A drone's liquid tank rests on a square frame of rails between its four legs. This piece joins two rails to a leg. Origin on the leg's axis at the rails' height; x points away from the drone's middle, z up.

- Leg: upright tube, 18 mm, with a 3.4 mm cross hole along y.
- Rails: level tubes, 16 mm, at 135° and 225° from x. Each ends 11 mm from the leg's axis and has a level 3.4 mm cross hole 28 mm from it.
- Steady load: 30 N down, a quarter of the payload. It also ties the leg at a 1 m/s touchdown with 27 kg.
- The frame must come apart to change a bent leg.
- Wetted by disinfectant.
- 200 a year.

Three tubes meet here within a few centimetres, and each needs a socket and a cross screw. Printed in nylon powder, all of that is one piece without a mould, which suits 200 a year.

The leg passes through a collar 25 mm wide and 22 mm high. Two 21 mm sleeves reach 36 mm out over the rails, and leave 2.3 mm of wall around bores with 0.4 mm of play. Between the rail's bore and the leg's, 1.8 mm of nylon remains at the narrowest place.

M3 screws hold all three tubes. The leg's screw can't seat on the collar, since the sleeves cover that spot. Two bosses carry its seats out to 17.5 mm, where a shallow spot face clears head and nut. The rails' screws have flats 10 mm from the rail's axis.

CAD program (FreeCAD, mm):

```python
"""Rail corner."""

import math
import FreeCAD as App
import Part
from FreeCAD import Vector

CLEAR = {2: 2.4, 2.5: 2.9, 3: 3.4, 4: 4.5, 5: 5.3}
LEAD_IN = 0.5
LEG_D = 18
RAIL_D = 16
RAIL_END = 11
RAIL_PIN = 28
COLLAR_D, COLLAR_H, CORNER_D, CORNER_L, CORNER_BOSS, PRINT_PLAY = 25, 22, 21, 36, 17.5, 0.4
CORNER_BOSS_D = 9
CORNER_FLAT = 10


def polar(r, angle):
    return Vector(r * math.cos(math.radians(angle)), r * math.sin(math.radians(angle)), 0)


def bore(d, depth, at, way):
    """A plain hole that runs down from a point, against the way it faces."""
    return Part.makeCylinder(d / 2, depth, at, way * -1)


def socket(d, depth, at, way):
    """A bore with a lead-in chamfer, which runs down from a point."""
    lead_in = Part.makeCone(d / 2 + LEAD_IN, d / 2, LEAD_IN, at, way * -1)
    return bore(d, depth, at, way).fuse(lead_in)


SPOT_D = 8

corner = Part.makeCylinder(COLLAR_D / 2, COLLAR_H, Vector(0, 0, -COLLAR_H / 2))
rails = [polar(1, a) for a in (135, 225)]
for rail in rails:
    corner = corner.fuse(Part.makeCylinder(CORNER_D / 2, CORNER_L, Vector(0, 0, 0), rail))
corner = corner.fuse(Part.makeCylinder(CORNER_BOSS_D / 2, 2 * CORNER_BOSS, Vector(0, -CORNER_BOSS, 0), Vector(0, 1, 0)))
corner = corner.removeSplitter()
corner = corner.cut(Part.makeCylinder((LEG_D + PRINT_PLAY) / 2, COLLAR_H, Vector(0, 0, -COLLAR_H / 2)))

for rail in rails:
    corner = corner.cut(socket(RAIL_D + PRINT_PLAY, CORNER_L - RAIL_END, rail * CORNER_L, rail))

for a in (135, 225):
    for side in (90, -90):
        way = polar(1, a + side)
        at = polar(RAIL_PIN, a) + way * (CORNER_FLAT + 1)
        corner = corner.cut(bore(SPOT_D, 1, at, way))
        corner = corner.cut(bore(CLEAR[3], CORNER_FLAT, at, way))

for side in (1, -1):
    way = Vector(0, side, 0)
    at = way * (CORNER_BOSS + 3)
    corner = corner.cut(bore(SPOT_D, 3, at, way))
    corner = corner.cut(bore(CLEAR[3], CORNER_BOSS, at, way))

result = corner.removeSplitter()
Part.show(result)
```
